An electric actuator must turn a lifting shaft through 90 degrees. Design the lever between them, one per machine, 40 a year.

The shaft is a 30 mm steel tube; take its axis as datum, y to the rear, z up. The actuator's fixed eye is at y −365, z +149.5. It measures 311 mm between eyes when drawn in, strokes 150 mm and pushes 4,500 N at most. Its moving eye is a clevis with an 8.6 mm slot and a 12 mm pin; the slot is 44 mm deep from the pin toward the actuator. Drawn in is the stowed position. Pushing out turns the lever's top rearward.

The greatest torque is 325 N m, 51 degrees into the swing. Spray mist reaches it.

Geometry comes first. A pin 106 mm from the shaft, standing at 125 degrees from the rearward direction when stowed, is 310.6 mm from the fixed eye. After 90 degrees it is 460.4 mm away: 149.8 of the 150 mm stroke. At 51 degrees the push acts at a lever of 105 mm, nearly the full arm, so 325 N m needs 3,100 N.

The slot calls for an 8 mm plate, laser cut from S235. The outline runs in straight tangents from a 26 mm radius round the shaft to 14 mm round the pin. At the hub's edge the moment is 3,100 N × 80 mm = 248 N m on a section 46 mm high, about 86 MPa. The pin presses with 32 MPa. Holes are 30.3 and 12.3, for an easy fit on tube and pin. The arm is welded to the tube, and zinc plated with it.

The model, in build123d:

```python
"""Link arm."""

import math
from build123d import *

PLATE_T = 8
LIFT_SHAFT_D = 30
LINK_ARM = 106
LINK_DEG = 125
ARM_HUB_R = 26
PIN_D = 12
PIN_PLAY = 0.3
EYE_R = 14
X, Y, Z = Vector(1, 0, 0), Vector(0, 1, 0), Vector(0, 0, 1)
CUT = Mode.SUBTRACT
ON_BASE = (Align.CENTER, Align.CENTER, Align.MIN)


def facing(origin, way, x_dir=None):
    """A place whose z axis points along way."""
    way = Vector(way).normalized()
    return Plane(origin, x_dir=x_dir or (X if abs(way.X) < 0.5 else Y), z_dir=way).location


def polar(r, degrees):
    return r * math.cos(math.radians(degrees)), r * math.sin(math.radians(degrees))


def boss(d, length, *starts, way=Z, mode=Mode.ADD):
    """A cylinder from each start, along way."""
    with Locations(*(facing(p, way) for p in starts or [(0, 0, 0)])):
        Cylinder(d / 2, length, align=ON_BASE, mode=mode)


def holes(d, depth, *starts, way=Z):
    boss(d, depth, *starts, way=way, mode=CUT)


def arm(r_hub, r_eye, length, degrees, plane=Plane.YZ):
    """The outline round a hub at the origin and an eye."""
    lean = math.degrees(math.acos((r_hub - r_eye) / length))
    with BuildSketch(plane) as sketch:
        with BuildLine():
            eye = CenterArc(polar(length, degrees), r_eye, degrees - lean, 2 * lean)
            hub = CenterArc((0, 0), r_hub, degrees + lean, 360 - 2 * lean)
            Line(eye @ 1, hub @ 0)
            Line(hub @ 1, eye @ 0)
        make_face()
    return sketch.sketch


def shaft_arm(length, degrees):
    t = PLATE_T
    extrude(arm(ARM_HUB_R, EYE_R, length, degrees), amount=t / 2, both=True)
    holes(PIN_D + PIN_PLAY, t, (-t / 2, *polar(length, degrees)), way=X)
    holes(LIFT_SHAFT_D + PIN_PLAY, t, (-t / 2, 0, 0), way=X)


with BuildPart() as part:
    shaft_arm(LINK_ARM, LINK_DEG)

result = part.part
```
